Needed 600 times a year, this part clamps the inner rings of a spindle's two rear bearings against a shaft shoulder and carries their 435 N preload at 30,000 rpm. Measured rearward from the last bearing's face, the shaft's M35 × 1.5 thread runs from 2 to 24 mm, with a separate collar on its last 14 mm that is tightened against the part; the inner ring's land is 44 mm across, its outer ring does not turn, and a non-turning plate with a 56 mm bore surrounds the part from 4 mm on. It must stay tight without disturbing the rotor's balance, and it has to come off for bearing changes.

The nut has 10 mm between the bearing and the collar, and 8 mm of that is on the shaft's thread. It is turned from 42CrMo4, with the thread and the bearing face cut in one chucking, because a face out of square would tilt the inner rings and bend the shaft.

- **Face:** a boss 43 mm across and 1 mm high presses inside the ring's 44 mm land. It holds the wider body clear of the outer ring, which stands still.
- **Outside:** 52 mm, which leaves 2 mm all round to the plate.
- **Locking:** besides the collar, two radial M4 holes take brass-tipped set screws, 6 mm long, that bear on the shaft thread; steel points would bruise it and jam the nut at a bearing change. They are 180° apart so that they balance, and the screws sit below the surface.
- **Removal:** four 4 mm holes in the rear face take a pin spanner.

The part in FreeCAD (millimetres):

```python
"""Rear nut."""

import math

import FreeCAD as App
import Part
from FreeCAD import Vector


def spaced(count, first=0):
    return [first + 360 * k / count for k in range(count)]


def polar(circle, angle, z):
    a = math.radians(angle)
    return Vector(circle / 2 * math.cos(a), circle / 2 * math.sin(a), z)


M4 = (4, 0.7)
M35 = (35, 1.5)
EDGE = 0.3
REAR_WIDTH = 14
REAR_LAND = 44
REAR_AT = 338
REAR_SPACER_L = 8
REAR_NUT_AT = REAR_AT + 2 * REAR_WIDTH + REAR_SPACER_L
REAR_NUT_D = 52
CATCH_AT = 384
REAR_NUT_L = CATCH_AT - REAR_NUT_AT
NUT_LOCKS, NUT_LOCK_Z = spaced(2, 45), 6

# Section with its chamfers, revolved about Z
bore = M35[0] / 2
land = (REAR_LAND - 1) / 2
outside = REAR_NUT_D / 2
section = [
    (bore + 0.9, 0),
    (land - EDGE, 0),
    (land, EDGE),
    (land, 1),
    (outside - EDGE, 1),
    (outside, 1 + EDGE),
    (outside, REAR_NUT_L - EDGE),
    (outside - EDGE, REAR_NUT_L),
    (bore + 0.9, REAR_NUT_L),
    (bore, REAR_NUT_L - 0.9),
    (bore, 0.9),
]
points = [Vector(r, 0, z) for r, z in section]
face = Part.Face(Part.makePolygon(points + points[:1]))
nut = face.revolve(Vector(0, 0, 0), Vector(0, 0, 1), 360)

holes = []

# spanner holes
for angle in spaced(4):
    holes.append(Part.makeCylinder(4 / 2, 4, polar(45, angle, REAR_NUT_L), Vector(0, 0, -1)))

# locking screws
for angle in NUT_LOCKS:
    mouth = polar(REAR_NUT_D, angle, NUT_LOCK_Z)
    inward = Vector(-mouth.x, -mouth.y, 0)
    # the M4 thread runs through the whole wall
    holes.append(Part.makeCylinder(M4[0] / 2, 10.5, mouth, inward))

result = nut.cut(holes)
Part.show(result)
```
